Three equal cranks carry a shaker's platform round a 2 mm circle; one is driven, and this is the shaft of the other two. Heights in mm, from the top of the upper main bearing.
- Two main bearings, bore 8, inner rings 10.4 outside, lie between 0 and -11.7. Below them come a wave washer (0.6 high at 25 N), a 0.5 shim and a standard 8 x 0.8 circlip.
- A crank bearing, bore 8 and 5 wide, sits 1 mm off the main axis with its underside at 10.3. An M5 screw clamps it through a 3 mm spacer.
- A counterweight, 8 thick, lies from 1.4 to 9.4. Its 12 mm bore is centred on the crank axis, and an M4 set screw at mid-height, on the crank's side, must fix its angle.
- At 1,200 rpm, 19 N shared by three shafts puts 6.3 N on each, turning with the shaft.
- 4,000 a year.

Two axes 1 mm apart define this part. It is turned from 303 stainless bar: journal and collar on the main axis, then the counterweight's seat and the crank pin on the second, so that both share one throw.

Journal and pin are 7.99 mm. The load turns with the shaft, so the inner rings need no press fit and slide on dry. A 10 mm step touches only the upper inner ring and holds the collar 0.6 mm clear of the outer one. The seat reaches 7 mm from the main axis, so the 15 mm collar still leaves a 0.5 mm ledge under the counterweight at its narrowest. A flat 0.5 mm deep takes the set screw and fixes the angle.

The pin is 4.8 mm long for a 5 mm bearing, so the screw clamps the ring and not the pin's end. The circlip groove's lower edge lies at 11.7 + 0.6 + 0.5 + 0.8 = 13.6 mm below the shoulder, which sets the washer's working height.

The model, in OpenSCAD:

```openscad
// Idler shaft.

$fn = 96;

CHASSIS_T = 10;
THROW = 1;
BORE = 8;
BEARING_W = 5;
FLANGE_T = 1.1;
SPOT = 0.5;
// DIN 471 circlip
GROOVE_D = 7.6;
GROOVE_W = 0.9;
CLIP_T = 0.8;
// a wave washer on a shim preloads each pair of bearings with 25 N
WAVE_H = 0.6;
SHIM_T = 0.5;
SLIP = 0.02;
STEP_D = 10;
STEP_H = 0.9;
FLAT = 0.5;
FLAT_W = 5;
END = 2.2;
JOURNAL_D = BORE - 0.01;  // g6: the load turns with the shaft, so the inner rings slide on dry
// the counterweight lies on the shaft's collar
COLLAR_D = 15;
COLLAR_T = 0.8;
WEIGHT_Z = 1.4;
WEIGHT_BORE = 12;
WEIGHT_T = 8;
JOURNAL_L = CHASSIS_T - SPOT + 2 * FLANGE_T + WAVE_H + SHIM_T + CLIP_T - GROOVE_W;
PIN_Z = WEIGHT_Z + WEIGHT_T + STEP_H;
PIN_L = BEARING_W - 0.2;
PIN_TAP = 10;
PIN_TAP_D = 5;
BREAK = 0.5;
FLAT_Y = THROW + WEIGHT_BORE / 2 - FLAT;  // from the axis
FLAT_Z = WEIGHT_Z + WEIGHT_T / 2;         // along it

eps = 0.01;

module ring(outside, bore, height) {
    difference() {
        cylinder(d = outside, h = height);
        translate([0, 0, -eps])
            cylinder(d = bore, h = height + 2 * eps);
    }
}

// journal with a chamfer on its upper end
module journal(length) {
    rotate_extrude()
        polygon([
            [0, 0],
            [JOURNAL_D / 2, 0],
            [JOURNAL_D / 2, length - BREAK],
            [JOURNAL_D / 2 - BREAK, length],
            [0, length]
        ]);
}

difference() {
    union() {
        mirror([0, 0, 1])
            journal(JOURNAL_L + END);
        cylinder(d = STEP_D, h = WEIGHT_Z);
        translate([0, 0, WEIGHT_Z - COLLAR_T])
            cylinder(d = COLLAR_D, h = COLLAR_T);
        translate([0, -THROW, WEIGHT_Z])
            cylinder(d = WEIGHT_BORE - SLIP, h = WEIGHT_T);
        translate([0, -THROW, PIN_Z - STEP_H])
            cylinder(d = STEP_D, h = STEP_H);
        translate([0, -THROW, PIN_Z])
            journal(PIN_L);
    }

    // circlip groove
    translate([0, 0, -JOURNAL_L - GROOVE_W])
        ring(BORE + 1, GROOVE_D, GROOVE_W);

    // M5 thread in the pin, drawn as a plain hole of its nominal 5 mm; drill 4.2 mm to tap it
    translate([0, -THROW, PIN_Z + PIN_L - PIN_TAP])
        cylinder(d = PIN_TAP_D, h = PIN_TAP + eps);

    // flat for the counterweight's set screw
    translate([-WEIGHT_BORE / 2, -FLAT_Y - 2, FLAT_Z - FLAT_W / 2])
        cube([WEIGHT_BORE, 2, FLAT_W]);
}
```
